- Passes a finger's press through a control panel to a small switch. Two per box: 80,000 a year.
- Datum: top of the switch's plunger, 3.5 mm across, at rest; heights count outward.
- The switch needs 1.6 N and travels 0.25 mm. Its height may vary a little, and the button must not hold it down.
- Panel: a round hole of 10.7 mm in line with the switch, in a sleeve whose inner end is 2.8 mm above the datum.
- The panel's curved outer face lies 6.8 mm above the datum at the middle of one hole and 6.3 mm at the middle of the other; the same button serves both. The face slopes by about 11 degrees there, so the holes' highest edges lie 7.65 mm and 7.3 mm above the datum.
- It must not fall out through the panel.
- A hard press: 30 N. Indoors, damp fingers.

The cap is about 10.3 mm across, which leaves 0.2 mm all round in the hole, so it slides without rattling much. It ends 7.2 mm above the plunger: 0.4 mm proud of the panel at one place and 0.9 mm at the other. That holds at the middle of each hole; since the panel slopes, the cap lies 0.45 mm and 0.1 mm below it at the hole's highest edge. Even pressed by 0.25 mm its middle and its far side stay proud, so a finger always reaches the end of the switch's travel.

A flange of 12.4 mm behind the panel keeps the button in. It lies 0.3 mm below the sleeve, and that gap takes up a tall switch without loading it.

Inside, the cap is hollow, with a top of 1.4 mm and a central stem that rests on the plunger. The stem is 2.4 mm across at its tip; 30 N gives 30 / 4.5 = 6.6 MPa, which ABS bears easily. The hollow also keeps the walls thin, but the solid stem is 2.5 mm thick where it meets the 1.4 mm top, and will leave a sink mark in the middle of the visible face. Before the tool is made, the stem must become a cross of two ribs, 2.4 mm wide, 0.8 mm thick at the root and 0.65 mm at the tip; 30 N then gives 30 / 2.7 = 11 MPa, which ABS still bears. It moulds in a plain two-part tool.

The part in CadQuery (millimetres):

```python
"""Button. z points out toward the finger; the datum, the plunger's top at rest, lies at z = -7 (SWITCH_TOP)."""

import math
import cadquery as cq

DRAFT = 0.7
BUTTON_D = 10.4
BUTTON_SEAT = -4.5
KEY_BOARD_Z = -11.3
SWITCH_H = 4.3
SLOPE = math.tan(math.radians(DRAFT))


def boss(d, root, tip):
    """A drafted post along z, d across at its tip."""
    high = abs(tip - root)
    return (
        cq.Workplane("XZ")
        .polyline([(0, root), (d / 2 + high * SLOPE, root), (d / 2, tip), (0, tip)])
        .close()
        .revolve(360, (0, 0, 0), (0, 1, 0))
    )


SWITCH_TOP = KEY_BOARD_Z + SWITCH_H

flange = cq.Workplane("XY", origin=(0, 0, BUTTON_SEAT - 1)).circle((BUTTON_D + 2) / 2).extrude(1)

button = (
    boss(BUTTON_D - 0.1, BUTTON_SEAT, 0.2)
    .faces(">Z")
    .edges()
    .fillet(0.8)
    .union(flange)
    .cut(boss(BUTTON_D - 2.8, BUTTON_SEAT - 1, -1.2))
    .union(boss(2.4, -1.2, SWITCH_TOP))
)

result = button
```
